The cover encloses the motors of a surgical tool carriage and holds down a plastic adapter that staff change for every patient.

Datum: incision, carriage drawn back; x up the tool shaft, y forward.
- Metal frame inside: 55 mm wide, up to y = 3 and x = 487; M3 threads in both sides at x = 440, y = −41.8. Its top is notched for the shaft, 16.6 mm wide and back to y = −8.3; four ø16 motors hang under it, at y = −9 and −28, z = ±15. A board lies at x = 405.
- The arm's lid lies at y = −46.5, and the carriage runs along it.
- Tool shaft, up to ø10, on the x axis; it is brought in from the front.
- Adapter on x = 487, with a lug each side: y = −40.5 to −28, top at x = 491, out to z = ±27.5. Fingers must fasten and free it without tools.
- A stick-on key, 25.5 by 13.5 by 1.2, goes on the +z side, with a lead inward. While it is held, the arm follows the hand.
- Disinfectant.
- Yearly need: 160.

Two spring latches can be part of the shell if the material bends well, which suits PA12. Printed from powder and painted, the shell needs no tool, and the latches' undercuts cost nothing at 160 a year.

The shell is 60 mm wide with 2.5 mm walls and a 2 mm floor, open to the back and top. It ends at y = −46, half a millimetre off the arm's lid. A U-shaped channel, 11.2 mm wide with a 1.2 mm wall, lets the shaft in from the front and keeps it apart from the motors.

Two countersunk M3 screws a side hold the shell, 25 mm apart. With one a side, the two lie on one line, and only friction keeps the shell from turning about it under the hand that guides the arm: 0.6° puts an edge 48 mm away onto the arm's lid. The frame has threads for the pair at x = 440; its designer is asked for a second pair, M3 at x = 415, y = −41.8, each to take 5.5 mm of screw.

Each latch is a tongue 14.5 mm wide, freed by two slots 22 mm long. Its hook catches the lug by 0.8 mm. Bending it clear strains the root by 1.5 × 2.5 × 0.8 / 26² = 0.4 %, and a tab gives the finger a hold.

The key lies flush in a 1.2 mm recess, with a 3 mm hole for its lead.

The model, in FreeCAD:

```python
"""Carriage cover."""

import FreeCAD as App
import Part
from FreeCAD import Vector

UP = Vector(0, 0, 1)
DOWN = Vector(0, 0, -1)
M3 = 3
M3_CLEARANCE = 3.4


def both(v, middle=0):
    return middle - v, middle + v


CLUTCH_KEY_XS, CLUTCH_KEY_YS = (396, 422), (-30, -16)
CLUTCH_KEY_T = 1.2
CLUTCH_KEY_LEAD = (400, -23)
SPAR_W = 60
CARRIAGE_X = (392, 487)
CARRIAGE_BACK = -45
COVER_BOLT_LENGTH = 8
COVER_BOLT_XS = (415, 440)  # two a side, so that the cover can't turn about them
ADAPTER_LUG_TOP = CARRIAGE_X[1] + 4
ADAPTER_LUG_YS = (-41.5, -27)


def block(xs, ys, zs):
    return Part.makeBox(xs[1] - xs[0], ys[1] - ys[0], zs[1] - zs[0], Vector(xs[0], ys[0], zs[0]))


def bar(xs, ys, zs, r, y):
    """A box whose two edges along x at y are rounded."""
    box = block(xs, ys, zs)
    middle = sum(xs) / 2
    edges = [e for e in box.Edges
             if abs(e.CenterOfMass.x - middle) < 1e-4 and abs(e.CenterOfMass.y - y) < 1e-4]
    return box.makeFillet(r, edges)


def clear(seat, way):
    """A clearance hole with a countersink."""
    top = 2.24 * M3 / 2
    return [
        Part.makeCylinder(M3_CLEARANCE / 2, COVER_BOLT_LENGTH, seat, way * -1),
        Part.makeCone(top, M3 / 2, top - M3 / 2, seat, way * -1),
    ]


(x0, x1), half = CARRIAGE_X, SPAR_W / 2
cover = bar((x0, x1), (CARRIAGE_BACK - 1, 7), both(half), 6, 7)
cover = cover.cut(bar((x0 + 2, x1), (-50, 4.5), both(half - 2.5), 1.2, 4.5))
cover = cover.fuse(bar((x0, x1), (-6.8, 6), both(6.8), 6.7, -6.8)).removeSplitter()
cover = cover.cut(bar((x0, x1), (-5.6, 20), both(5.6), 5.5, -5.6))

for x in COVER_BOLT_XS:
    for way in (UP, DOWN):
        for tool in clear(Vector(x, CARRIAGE_BACK + 3.2, way.z * half), way):
            cover = cover.cut(tool)

key = block(CLUTCH_KEY_XS, CLUTCH_KEY_YS, (half - CLUTCH_KEY_T, half))
key = key.makeFillet(2, [e for e in key.Edges if abs(e.CenterOfMass.z - (half - CLUTCH_KEY_T / 2)) < 1e-4])
cover = cover.cut(key)
cover = cover.cut(Part.makeCylinder(3 / 2, 3, Vector(*CLUTCH_KEY_LEAD, half - 3)))

(y0, y1), catch = ADAPTER_LUG_YS, ADAPTER_LUG_TOP + 0.1
for side in (-1, 1):  # latches of the sterile adapter, each with a tab to lift it by
    for y in (y0 - 1, y1):
        cover = cover.cut(block((x1 - 22, x1), (y, y + 1), both(3, side * half)))
    latch = [(x1, -2.5), (catch, -2.5), (catch, -3.3), (catch + 1, -3.3), (catch + 3.5, -2), (catch + 3.5, 2), (catch + 1.5, 2), (catch + 1.5, 0), (x1, 0)]
    points = [Vector(x, y0, side * (half + z)) for x, z in latch]
    profile = Part.Face(Part.makePolygon(points + points[:1]))
    cover = cover.fuse(profile.extrude(Vector(0, y1 - y0, 0))).removeSplitter()

result = cover
Part.show(result)
```
